Three places in a servo's nylon housing hold the end of a hardened 3 mm gear pin (m6), and each needs the same bush: 30,000 a year. The worst one sees 290 N sideways at stall, with shock from a model truck's linkage.

Measure from the floor of the bush's seat. The seat is 2.6 mm deep and 0.05 mm smaller in diameter than the bush, in a round nylon boss 7.6 mm across at the tightest place. The nearest gear face turns 2.85 mm above the floor, and in one place that gear may rest on the bush. The pin must slide in by hand at assembly but not rattle. Everything in there is greased.

A bare 3 mm pin would press on the nylon with 290 / (3 x 2.3) = 42 MPa, taking 2.3 mm of full seat below the lead-in. A 5 mm bush, which bears on 2.0 mm between the chamfers, brings that down to 29 MPa and still leaves 1.3 mm of boss round it.

Brass turns quickly from bar and is a good running face for a steel gear in grease. The outside is knurled to hold in the plastic.

The bore is 3.02 mm, nominally 0.012 to 0.018 mm over an m6 pin: it slides in by hand with little play. The length is 2.8 mm, so the bush stands 0.2 mm proud of the boss and the gear touches brass, never nylon. All four edges are broken by 0.3 mm to lead in both the bush and the pin.

The model, in build123d:

```python
"""Pin bush."""

from build123d import *

BUSH_D = 5  # over the knurl, which is drawn plain
BUSH_BORE = 3.02
BUSH_L = 2.8
EDGE = 0.3


def upright(points):
    """A polygon in the XZ plane."""
    with BuildSketch(Plane.XZ) as sketch:
        with BuildLine():
            Polyline(*points, close=True)
        make_face()
    return sketch.sketch


def sleeve(bore, diameter, length, inner_edge, outer_edge):
    """Half section of a sleeve with its four edges broken."""
    a, b = bore / 2, diameter / 2
    return upright([(a + inner_edge, 0), (b - outer_edge, 0), (b, outer_edge), (b, length - outer_edge), (b - outer_edge, length),
                    (a + inner_edge, length), (a, length - inner_edge), (a, inner_edge)])


with BuildPart() as part:
    revolve(sleeve(BUSH_BORE, BUSH_D, BUSH_L, EDGE, EDGE), Axis.Z)

result = part.part
```
